We need a vented panel to close the sides of a drone's electronics box, four panels to a side at 26 mm pitch.

The box is two flat plates, each 2 mm thick, with 36 mm between them and their edges flush. Taking the plate edge as datum, each plate has a slot centred on the panel. It is 10.5 mm wide along the edge, with fully rounded ends, and runs from 6 to 9 mm inside it.

Air must pass, but nothing thicker than 4 mm. The panel should cover the raw plate edges and must not rattle under propeller vibration. Crews fit and remove it by hand, outdoors, in dust and damp. It carries no load of its own. 32,000 a year.

The panel has to hold itself, so it is a clip, moulded in plain PA6, which bends further than a glass-filled grade.

Two sprung tongues, 0.7 mm thick at the root, run along the inside of the plates and end in barbs 0.6 mm high. Going in, a barb is pushed back 0.8 mm over 6.7 mm of length, a strain of about 1.5 x 0.7 x 0.8/6.7² = 1.9 %, or 2.2 % at the root, since the tongue thickens to 0.85 mm at the barb. PA6 with its usual moisture bears that repeatedly. In place, the plate still presses each tongue back by 0.2 mm, which stops rattle. There a barb lies 1.4 mm deep in a slot 3 mm wide, where no fingertip reaches, so with square catch faces the panel would take a pin to free. The catch faces therefore slope at 45°, and a straight pull frees them. A tongue pushed back 0.8 mm presses with about 2.4 N, so at a friction of 0.3 the two need a pull of about 2 x 2.4 x 1.3/0.7 = 9 N.

A fin on the middle bar, 20 mm long and 8 mm high, gives thumb and finger a hold, with almost 25 mm free to the next panel's fin. In the damp, at a friction of 0.2, it takes a pinch of about 9/(2 x 0.2) = 23 N, which is light work for a hand.

The face is 25.2 x 39.6 mm and 1.6 mm thick. It covers both plate edges to within 0.2 mm and leaves 0.8 mm to the next panel. Four vents of 3 x 30.6 mm keep larger things out. Ribs behind the bars stiffen them, and the outer two, 35.6 mm high, guide the panel between the plates. Slides in the mould form the barbs.

The part in CadQuery (millimetres):

```python
"""Side grille. A vented clip, pushed in between the plates by thumb and pulled out by the fin on its face; z points out of the box, y up."""

import math
import cadquery as cq

DRAFT = 1
BOX_H = 36  # between the plates
PLATE_W = 170
GRILLE_W, GRILLE_H, GRILLE_WALL = 25.2, 39.6, 1.6  # its face covers the edges of both plates, and stops on them
GRILLE_RIB, GRILLE_RIB_H, GRILLE_PLAY = 1, 2.5, 0.4  # ribs behind the bars guide it between the plates
VENT_W, VENT_H, VENT_PITCH, VENTS = 3, 30.6, 5.6, 4
VENT_R = 0.5
FIN_T, FIN_L, FIN_H = 1.2, 20, 8  # on the middle bar, for thumb and finger
TAB_AT, TAB_SLOT = 77.5, (10.5, 3)
TAB_W, TAB_L, TAB_H, TAB_LAND, TAB_PLAY = 8.2, 2.7, 0.6, 0.5, 0.1  # ramped barbs that snap into those slots
TONGUE_T, TONGUE_RELIEF, TONGUE_PRESS = 0.7, 0.4, 0.2  # a barb's spring: clear of the plate at its root, pressed back by it at the barb


def tan(degrees):
    return math.tan(math.radians(degrees))


catch = TAB_AT + TAB_SLOT[1] / 2 - TAB_PLAY - PLATE_W / 2
root, press, tip = BOX_H / 2 - TONGUE_RELIEF, BOX_H / 2 + TONGUE_PRESS, BOX_H / 2 - TAB_PLAY

face = cq.Workplane("XY").rect(GRILLE_W, GRILLE_H).extrude(GRILLE_WALL, taper=DRAFT)
vents = (
    cq.Workplane("XY", origin=(0, 0, GRILLE_WALL))
    .workplane(invert=True)
    .rarray(VENT_PITCH, 1, VENTS, 1)
    .rect(VENT_W - 2 * VENT_R, VENT_H - 2 * VENT_R)
    .offset2D(VENT_R)
    .extrude(GRILLE_WALL, taper=DRAFT)
)

# the fin that pulls the panel out
fin = cq.Workplane("XY", origin=(0, 0, GRILLE_WALL)).rect(FIN_T, FIN_L).extrude(FIN_H, taper=DRAFT)

# a rib behind each bar; the outer two reach to the plates
ribs = (
    cq.Workplane("XY")
    .workplane(invert=True)
    .rarray(VENT_PITCH, 1, VENTS - 1, 1)
    .rect(GRILLE_RIB, VENT_H)
    .extrude(GRILLE_RIB_H, taper=DRAFT)
)
outer_ribs = (
    cq.Workplane("XY")
    .workplane(invert=True)
    .rarray(VENTS * VENT_PITCH, 1, 2, 1)
    .rect(GRILLE_RIB, BOX_H - GRILLE_PLAY)
    .extrude(GRILLE_RIB_H, taper=DRAFT)
)

# spring tongues with their barbs, drawn free; the catch faces slope at 45 degrees, so that a pull frees them
outside = [(root, 0), (press, catch), (press + TAB_H, catch - TAB_H), (press + TAB_H, catch - TAB_H - TAB_LAND / 2), (tip, catch - TAB_L)]
inside = [(tip - TAB_LAND, catch - TAB_L), (tip - TAB_LAND - TAB_L * tan(DRAFT), catch), (root - TONGUE_T, 0)]
tongue = cq.Workplane("YZ").polyline(outside + inside).close().extrude(TAB_W / 2, both=True)

grille = (
    face.cut(vents)
    .union(fin)
    .union(ribs)
    .union(outer_ribs)
    .union(tongue)
    .union(tongue.mirror("XZ"))
)

result = grille
```
